When a painter unscrews the retaining ring of a spray gun, the air cap should come off with it and still turn freely inside. Design the piece that keeps the cap in the ring. Distances run rearward from the ring's front face.

- Ring: 36.5 mm bore from 2 to 8 mm, with a groove 38 mm in diameter from 5.9 to 7.1 mm. A 38.2 mm relief runs on to 10 mm, an M38 × 1 female thread follows, and the piece goes in from that end.
- Cap: a 36 mm flange whose rear face lies at 5.5 mm.
- Air passages in that rear face reach out to a radius of 15.1 mm and must stay open.
- The gun's head comes up to 10 mm.
- Load: the cap's weight and a finger's push. Clamping forces go elsewhere.
- It sees thinner when wiped.
- 20,000 a year are needed.

A plain round ring of 1 mm wire in this groove would reach in only to a radius of 18 mm, where the flange ends. A six-sided wire does better: its rounded corners spring into the groove while its straight sides cut across behind the flange, reaching in to a radius of 16.3 mm as bent, and of 16.1 mm once the groove has pressed the corners in by 0.2 mm. That overlaps the flange by 1.9 mm and still clears the air passages by 1.0 mm.

The wire is 1 mm stainless spring steel 301, bent to shape. It lies from 6 to 7 mm, so the cap keeps 0.5 mm of end play and turns freely. Free, the clip measures 38.4 mm over its corners and so presses on the groove's floor. To pass the 36.5 mm bore it must close by 1.9 mm. Shrunk evenly, the 113 mm loop, whose centre line measures 37.4 mm over the corners, needs 113 × 1.9 / 37.4 = 5.7 mm, which the 6 mm gap in one side gives.

The part in FreeCAD (millimetres):

```python
"""Cap clip. The wire's centre line lies at z = 0, which is 6.5 mm behind the ring's front face."""

import math
import FreeCAD as App
import Part
from FreeCAD import Vector

CAP_CLIP_GROOVE_D = 38
CLIP_WIRE, CLIP_BEND, CLIP_GAP = 1, 4.5, 6  # a six-sided wire clip: its corners lie in the groove, its sides behind the cap's flange
CLIP_SIDE = (CAP_CLIP_GROOVE_D - CLIP_WIRE) / 2 - CLIP_BEND + 0.2  # it springs out against the groove's floor


def bend_point(bend, angle):
    """A point on the bend centred at one angle, in the direction of another."""
    b, a = math.radians(bend), math.radians(angle)
    return Vector(
        CLIP_SIDE * math.cos(b) + CLIP_BEND * math.cos(a),
        CLIP_SIDE * math.sin(b) + CLIP_BEND * math.sin(a),
        0,
    )


def clip_wire():
    """The clip's centre line, from one side of its gap round to the other."""
    x = bend_point(30, 0).x
    edges = []
    start = Vector(x, CLIP_GAP / 2, 0)
    for k in range(6):
        bend = 30 + 60 * k
        arc_start = bend_point(bend, bend - 30)
        arc_end = bend_point(bend, bend + 30)
        edges.append(Part.LineSegment(start, arc_start).toShape())
        edges.append(Part.Arc(arc_start, bend_point(bend, bend), arc_end).toShape())
        start = arc_end
    edges.append(Part.LineSegment(start, Vector(x, -CLIP_GAP / 2, 0)).toShape())
    return Part.Wire(edges)


profile = Part.Wire(
    Part.Circle(
        Vector(bend_point(30, 0).x, CLIP_GAP / 2, 0), Vector(0, 1, 0), CLIP_WIRE / 2
    ).toShape()
)
clip = clip_wire().makePipeShell([profile], True, False)

result = clip
Part.show(result)
```
